Under the drone's nose hangs a forward camera, whose tilt is set once with a hand tool. Please design what holds it.

Take the camera's tilt axis as y = 0 and the body's flat underside as z = 0. The body has two pilot holes for 2.9 mm tapping screws at x ±17, y +2. The camera's mounting part is 80 mm wide, with an M3 thread in each side at z −14. Its top lies at z −6, so anything between it and the body, screw heads included, must fit in there.

The camera weighs 73 g, its centre about 35 mm ahead of the axis. The worst acceleration is 3.7 g, at full thrust with an empty tank: 2.6 N. It works in spray and rain. Yearly need: 2,000.

The job is a small fork: a plate against the body and two ears on the camera's sides. One strip of 2 mm 5052 aluminium, laser-cut and bent down twice, gives all of it without a joint. It is painted against the spray.

The ears stand 80 mm apart inside, so they lie on the camera's faces. An M3 screw through each clamps it, and friction holds the tilt against 2.6 × 35 = 91 N mm.

The strip is 20 mm wide. The ears reach 22 mm down, which leaves 8 mm below the centre of the tilt holes. The bends have a 2 mm inner radius, equal to the thickness.

Plate and screw heads together take 2 + 2.4 = 4.4 mm of the 6 mm above the camera. The 3.3 mm holes for the body's screws sit 2 mm off the tilt axis, where the body has them.

CAD program (build123d, mm):

```python
"""Camera bracket."""

import math
from build123d import *

CLEAR_3 = 3.3
FLOOR_Z = 494
CAMERA_SCREW = (17, -222)
CAMERA_EAR = (42, -224, 480)
X = Vector(1, 0, 0)
Z = Vector(0, 0, 1)
CUT = Mode.SUBTRACT
SIDES = (1, -1)


def tan(degrees):
    return math.tan(math.radians(degrees))


def inset(points, by):
    """A polygon with each side moved inward."""
    turn = math.copysign(1, sum(a[0] * b[1] - a[1] * b[0] for a, b in zip(points, points[1:] + points[:1])))
    moved = []
    for before, p, after in zip(points[-1:] + points[:-1], points, points[1:] + points[:1]):
        m, n = (Z.cross(Vector(*b[:2]) - Vector(*a[:2])).normalized() * turn for a, b in ((before, p), (p, after)))
        q = Vector(*p[:2]) + (m + n) * (by / (1 + m.dot(n)))
        hollow = m.cross(n).Z * turn < 0
        moved.append((q.X, q.Y, *(max(r + (by if hollow else -by), 0.3) for r in p[2:])))
    return moved


def outline(points, z=0.0):
    """A closed wire through (x, y) corners; (x, y, r) is a corner with that radius."""
    runs, edges = [], []
    for before, p, after in zip(points[-1:] + points[:-1], points, points[1:] + points[:1]):
        corner = Vector(*p[:2], z)
        m, n = ((Vector(*q[:2], z) - corner).normalized() for q in (before, after))
        half, r = math.radians(m.get_angle(n)) / 2, p[2] if len(p) > 2 else 0
        runs.append((corner + m * (r / math.tan(half)), corner + (m + n).normalized() * (r / math.sin(half) - r) if r else None, corner + n * (r / math.tan(half))))
    for (a, middle, b), following in zip(runs, runs[1:] + runs[:1]):
        if middle is not None:
            edges.append(Edge.make_three_point_arc(a, middle, b))
        if (following[0] - b).length > 1e-6:
            edges.append(Edge.make_line(b, following[0]))
    return Wire(edges)


def prism(points, z0, z1, draft=0.0, on=Plane.XY):
    """A polygon drawn at z0 and extruded to z1, narrowing by the draft (widening, if that is negative)."""
    if not draft:
        return on * Solid.extrude(Face(outline(points, z0)), Z * (z1 - z0))
    return on * Solid.make_loft([outline(points, z0), outline(inset(points, abs(z1 - z0) * tan(draft)), z1)], ruled=True)


def rod(start, way, length, d, draft=0.0):
    """A round from start along way, narrowing by the draft."""
    plane = Plane(origin=start, z_dir=way)
    return Solid.make_cone(d / 2, d / 2 - length * tan(draft), length, plane) if draft else Solid.make_cylinder(d / 2, length, plane)


CAMERA_BRACKET_T, CAMERA_BRACKET_W, CAMERA_BRACKET_H = 2, 20, 22

x, t, r = CAMERA_EAR[0], CAMERA_BRACKET_T, CAMERA_BRACKET_T
with BuildPart() as bracket:
    add(prism([(-x, -CAMERA_BRACKET_H), (-x, 0, r + t), (x, 0, r + t), (x, -CAMERA_BRACKET_H), (x - t, -CAMERA_BRACKET_H), (x - t, -t, r), (t - x, -t, r), (t - x, -CAMERA_BRACKET_H)],
              -CAMERA_BRACKET_W / 2, CAMERA_BRACKET_W / 2, on=Plane.XZ))
    add([rod((side * CAMERA_SCREW[0], CAMERA_SCREW[1] - CAMERA_EAR[1], 0), -Z, t, CLEAR_3) for side in SIDES], mode=CUT)
    add(rod((-x, 0, CAMERA_EAR[2] - FLOOR_Z), X, 2 * x, CLEAR_3), mode=CUT)

result = bracket.part
```
